A robot shows a blue light at its front left corner, to be seen from ahead and from the side. This part covers the lamp and carries its circuit board.

Position: forward and left of the robot's middle, heights from the ground.
- At this height the body's plastic shell is 232 left. It is about 320 forward in the robot's middle, and 306 at the middle of the window. The corner between has a radius of about 40, the front is bowed to a radius of 1,000, and the walls lean in by 1.5 degrees. From about 564 high the front wall rounds further in, to about 17 degrees at 579. The shell's lines drop 3 degrees toward the front.
- The shell has a window 80 wide and 26 high, centred 164 left and 561 high.
- The board is 64 x 18 mm, with two holes 54 apart for 2.2 mm tapping screws. It is centred in the window, its front face 292 forward, and is screwed on from inside.
- No screw may show outside, and rain must stay out.

25 a year.

The lens has to follow a surface that is bowed, leaning and rounded at once. Resin printing gives that shape with no tool, and tinted resin gives the blue without a filter.

It is a skin 2.4 mm thick, set 0.2 mm off the shell for the adhesive. The bond runs round the window, so it fixes the lens and keeps the rain out with no screw in view.

The lens is 46 mm high and starts 115 left, 9 mm inboard of the window. It runs round the corner and ends on the side wall 257 forward, so that light spreading in the resin can show sideways too. The shell has no window there, so this is to be tested. Its edges follow the shell's 3 degree slope. The lower edge steps up by 9 mm at the inner end.

Two posts, 6 mm in diameter and 54 apart, reach back through the window to the board's face. Each has a 1.8 mm hole, 6 deep, in which the screw cuts its own thread. The board so comes away from inside while the lens stays bonded.

CAD program (CadQuery, mm):

```python
"""Front left lens.

x points left, y to the rear and z up, from the ground under the robot's middle. The heights in LAMPS and those of the
shoulders hold in the middle; the slope puts them about 16 lower on the front wall.
"""

import math
import cadquery as cq

RAKE = 3
BOW = 1000
DRAFT = 1.5
HEM_H = 446
BLEND = 18
SIDE, FRONT, REAR = (235, 624, 0.55), (323, 598, 0.68), (323, 624, 0.45)  # size at the hem, height of the shoulder, lean over it
SHELL_CORNER, CORNER_FADE = 42, 0.8
LAMP_IN, LAMP_STEP, LAMP_T, LAMP_GAP = 115, (144, 160, 9), 2.4, 0.2
LAMPS = {-1: (549, 595, 257), 1: (557, 607, 266)}  # front and rear: lower edge, upper edge, end on the side wall
LAMP_X = 164
LAMP_Y = 292
LAMP_SCREWS = 54
LAMP_Z = {-1: 561, 1: 600}


def outline(points, radius):
    """A polygon; radius: one for each corner."""
    shape = cq.Sketch().polygon([*points, points[0]])
    for point, r in zip(points, radius):
        if r:
            shape = shape.reset().vertices(cq.selectors.NearestToPointSelector((*point, 0))).fillet(r)
    return shape.reset()


def reach(wall, h):
    """How far a wall of the shell stands from the middle at height h: drafted, then round a shoulder into its lean."""
    size, shoulder, lean = wall
    bend = min(max(h - shoulder + BLEND, 0), 2 * BLEND)
    return size - (h - HEM_H) * math.tan(math.radians(DRAFT)) - lean * (bend**2 / (4 * BLEND) + max(h - shoulder - BLEND, 0))


def slope(wall, h):
    return reach(wall, h - 0.5) - reach(wall, h + 0.5)


def plan(half, front, rear, corner):
    """Straight sides, bowed ends, round corners."""
    sag = BOW - math.sqrt(BOW**2 - half**2)
    wire = (
        cq.Workplane("XY")
        .moveTo(-half, sag - front)
        .threePointArc((0, -front), (half, sag - front))
        .lineTo(half, rear - sag)
        .threePointArc((0, rear), (-half, rear - sag))
        .close()
        .val()
    )
    face = cq.Face.makeFromWires(wire)
    return face.fillet2D(corner, face.Vertices()).outerWire()


def hull(depth, low=524, high=640):
    """The shell's walls as one body, depth under their outside."""
    sections = []
    for h in range(low, high, 14):
        sizes = [reach(wall, h) - depth * math.hypot(1, slope(wall, h)) for wall in (SIDE, FRONT, REAR)]
        corner = max(SHELL_CORNER - CORNER_FADE * (SIDE[0] - reach(SIDE, h)), 12) - depth
        sections.append(plan(*sizes, corner).moved(cq.Location((0, 0, h), (RAKE, 0, 0))))
    return cq.Workplane(obj=cq.Solid.makeLoft(sections))


def lens(end):
    """The left lens of that end: it wraps the corner, is bonded on the shell and carries its lamp board."""
    (low, high, back), (x0, x1, step) = LAMPS[end], LAMP_STEP
    side = (
        cq.Workplane("YZ")
        .placeSketch(outline([(end * back, -0.2), (end * 350, -0.2), (end * 350, high - low + 0.2), (end * back, high - low + 0.2)], [6, 0, 0, 6]))
        .extrude(260)
    )
    blank = (
        cq.Workplane("XZ")
        .placeSketch(outline([(LAMP_IN, step), (x0, step), (x1, 0), (250, 0), (250, high - low), (LAMP_IN, high - low)], [4, 6, 6, 0, 0, 6]))
        .extrude(-end * 340)
        .intersect(side)
        .rotate((0, 0, 0), (1, 0, 0), RAKE)
        .translate((0, 0, low))
        .intersect(hull(-LAMP_GAP - LAMP_T))
        .cut(hull(-LAMP_GAP))
    )
    screws = cq.Workplane("XZ", origin=(LAMP_X, end * LAMP_Y, LAMP_Z[end])).rarray(LAMP_SCREWS, 1, 2, 1)
    posts = screws.circle(6 / 2).extrude(-end * 40).intersect(hull(-LAMP_GAP - LAMP_T / 2))
    holes = screws.circle(1.8 / 2).extrude(-end * 6)
    return blank.union(posts).cut(holes)


result = lens(-1)
```
